- Supports a camera's control board inside a round can.
- Datum: the can's axis and the rear face of the plate this piece hangs from.
- The plate is 4 mm thick and has countersunk holes for M2.5 screws at 5 mm to each side of the axis and 18.3 mm below it.
- The board is 55 x 43 mm. Its underside lies 14 mm below the axis. Its M2.5 holes are 6 mm behind the plate, 11 mm to each side, and 53 mm behind it in the middle.
- Solder joints under the board need 1.5 mm.
- The can has a 54 mm bore and ends 60 mm behind the plate.
- Knocks of 20 g on a board of some 30 g: 6 N. Dry nitrogen.
- 150 are needed a year.

The shelf is a cantilever, but a light one: 6 N at 53 mm gives about 2 MPa. The end threads set its thickness instead. At 5.6 mm, an M2.5 thread in the middle of the end face keeps 1.55 mm of metal above and below.

It's milled from 6061 flat bar, 57 mm long and 30 mm wide. Its lower corners lie √(15² + 21.1²) = 25.9 mm from the axis, 1.1 mm inside the can. A wider bar of this depth would soon touch.

Three round pads, 5.5 mm across and 1.5 mm high, carry the board, so the solder joints stay clear. Three points also can't twist it. The M2.5 threads go right through pads and shelf, and the end is tapped 7 mm deep for the plate's screws.

CAD program (CadQuery, mm):

```python
"""Board shelf. The can's axis is the x axis, which runs rearward; the plate's rear face is at x = -200, and z points up."""

import math
import cadquery as cq

SIDES = (-1, 1)
PITCH = 0.45  # M2.5
ROLL_PLATE_X = (-204, -200)
HEAD_BOARD, HEAD_BOARD_Z, SHELF_SCREW = (-198, -143, -21.5, 21.5), -14, (5, -18.3)
HEAD_BOARD_SCREWS = [(-194, -11), (-194, 11), (-147, 0)]


def tapped(point, d, depth):
    """A blind thread towards the rear, with the tap drill's hole under it."""
    core = d - PITCH
    drill_depth = depth + 2 * PITCH
    tip = drill_depth + core / 2 / math.tan(math.radians(70))
    return (
        cq.Workplane("XY", origin=point)
        .polyline([
            (0, 0),
            (0, d / 2),
            (depth, d / 2),
            (depth, core / 2),
            (drill_depth, core / 2),
            (tip, 0),
        ])
        .close()
        .revolve(360, (0, 0, 0), (1, 0, 0))
    )


front, back, top = ROLL_PLATE_X[1], HEAD_BOARD[1], HEAD_BOARD_Z - 1.5

part = (
    cq.Workplane("XY", origin=(0, 0, top))
    .moveTo((front + back) / 2, 0)
    .rect(back - front, 30)
    .extrude(-5.6)
    .pushPoints(HEAD_BOARD_SCREWS)
    .circle(5.5 / 2)
    .extrude(HEAD_BOARD_Z - top)
    .copyWorkplane(cq.Workplane("XY", origin=(0, 0, HEAD_BOARD_Z)))
    .pushPoints(HEAD_BOARD_SCREWS)
    .hole(2.5)  # M2.5
)
for s in SIDES:
    part = part.cut(tapped((front, s * SHELF_SCREW[0], SHELF_SCREW[1]), 2.5, 7))

result = part
```
